A cutting machine's guide rail lies below deck level between two long slots. This part covers it, flush with the deck.

Frame: x outward from the rail's centre, y along it from its middle, z down from the deck.
- Length to fill: 3,520 mm.
- Through the slots pass a leg, with its near face at x = -33, and a plate, with its near face at x = 96. Leave at least 5 mm to each.
- A carriage runs underneath, its top at z = 40.5.
- Support, all at z = 28: five screw heads of 10 mm diameter at x = 33, 583 mm apart about the middle, and a block 60 mm wide at each end.
- Each end block is held by two M6 cap screws at x = ±15, y = ±1,750, which must also hold this part. They are put in from above.
- Someone may lean on it with 200 N.
- Visible, white. The shop's press brake folds up to 3 m. 80 yearly.

It is a bridge on seven supports, 28 mm high, and too long to fold in one piece on a 3 m brake. A hollow 6063-T6 extrusion gives the length, the straight edges and the stiffness together.

The profile reaches from x = -26 to 89 mm, so it keeps 7 mm from leg and plate. Its walls are 3 mm. A web at x = 33 stands right over the five screw heads; without it they would press on the middle of a thin floor. Between two supports 200 N bends it by 200 x 583³ / (48 x 69,000 x 116,000) = 0.1 mm.

At the ends the screw heads go down through 11 mm holes in the top and clamp the floor, which has 6.6 mm holes. So nothing stands above the deck and the hollow section isn't crushed. The four open holes in the top remain visible. Sawing, drilling and white powder finish it.

The strip is 3,518 mm long, 1 mm less at each end than the room it has to fill. The full 3,520 mm would leave nothing for the saw's tolerance, the powder or the heat: over 20 K aluminium grows 3,520 x 0.000011 x 20 = 0.8 mm more than steel.

CAD program (build123d, mm):

```python
"""Middle strip. Covers the rail; its web lies on five screw heads, and the end blocks hold its ends.

Here z runs up from the strip's underside, which lies 28 below the deck.
"""

from build123d import *

X, Y, Z = Vector(1, 0, 0), Vector(0, 1, 0), Vector(0, 0, 1)
ENDS = {-1: "front", 1: "rear"}
CLEAR = {3: 3.4, 4: 4.5, 5: 5.5, 6: 6.6, 8: 9, 10: 11, 12: 13.5}  # ISO 273 medium
INNER_SLOT = (1720, 1797)
OUTER_SLOT = (1912, 1938)
SLOT_END = 1830
GAP = 1  # at each end of the strip, for the saw, the powder and the heat
MIDDLE_STRIP_H, STRIP_WALL = 28, 3
TABLE_FRONT = -1690
FRAME_X = 1823
STOP_Y = (-15, 10)
STOP_BOLT_X = (-15, 15)
BUFFER_L = 20
OVERTRAVEL = 5
Y_TRAVEL = 3210
Y_RAIL_Y = 70
CARRIAGE_Y = (1565, 1785)
PROP_X = 33
Y_BUFFER_REACH = (Y_TRAVEL + CARRIAGE_Y[1] - CARRIAGE_Y[0]) / 2 + OVERTRAVEL  # from the rail's middle
Y_STOP_Y = [Y_RAIL_Y + end * (Y_BUFFER_REACH + BUFFER_L + STOP_Y[1]) for end in ENDS]


def long(span):
    return span[1] - span[0]


def both(size, middle=0):
    return (middle - size / 2, middle + size / 2)


def at(x=0, y=0, z=0, up=Z, along=None):
    """A place whose own z points up that way, and whose own x lies along the other."""
    return Location(Plane((x, y, z), x_dir=along or (X if abs(up.X) < 0.9 else Y), z_dir=up))


def level(points, z):
    return [(x, y, z) for x, y in points]


def boss(points, d, length, way=Z, mode=Mode.ADD):
    with Locations(*[at(*point, up=way) for point in points]):
        Cylinder(d / 2, length, align=(Align.CENTER, Align.CENTER, Align.MIN), mode=mode)


def hole(points, d, depth, way=Z):
    """Plain holes, or threads through a wall at their major diameter."""
    boss(points, d, depth, way, Mode.SUBTRACT)


def outline(*corners):
    """A flat face through corners (u, v), or (u, v, r) where the corner is rounded."""
    with BuildSketch() as face:
        Polygon(*[corner[:2] for corner in corners], align=None)
        for u, v, *r in corners:
            if any(r):
                fillet(face.vertices().sort_by_distance((u, v, 0))[0], r[0])
    return face.sketch


def rounded(us, vs, r=0):
    return outline((us[0], vs[0], r), (us[1], vs[0], r), (us[1], vs[1], r), (us[0], vs[1], r))


def prism(face, axis, span, mode=Mode.ADD):
    """Extrudes a face drawn in (y, z), (x, z) or (x, y) along "X", "Y" or "Z", over the span."""
    start = min(span)
    plane, way = {"X": (Plane.YZ.offset(start), X), "Y": (Plane.XZ.offset(-start), Y), "Z": (Plane.XY.offset(start), Z)}[axis]
    extrude(plane * face, abs(long(span)), dir=way, mode=mode)


across = (INNER_SLOT[1] - FRAME_X, OUTER_SLOT[0] - FRAME_X)
ends, length = [(x, y - Y_RAIL_Y) for x in STOP_BOLT_X for y in Y_STOP_Y], both(SLOT_END - TABLE_FRONT - 2 * GAP)
with BuildPart() as middle:
    prism(rounded(across, (0, MIDDLE_STRIP_H), 2), "Y", length)
    for cell in ((across[0] + STRIP_WALL, PROP_X - STRIP_WALL / 2), (PROP_X + STRIP_WALL / 2, across[1] - STRIP_WALL)):
        prism(rounded(cell, (STRIP_WALL, MIDDLE_STRIP_H - STRIP_WALL), 1), "Y", length, Mode.SUBTRACT)
    hole(level(ends, 0), CLEAR[6], STRIP_WALL)
    hole(level(ends, MIDDLE_STRIP_H), 11, STRIP_WALL, -Z)

result = middle.part
```
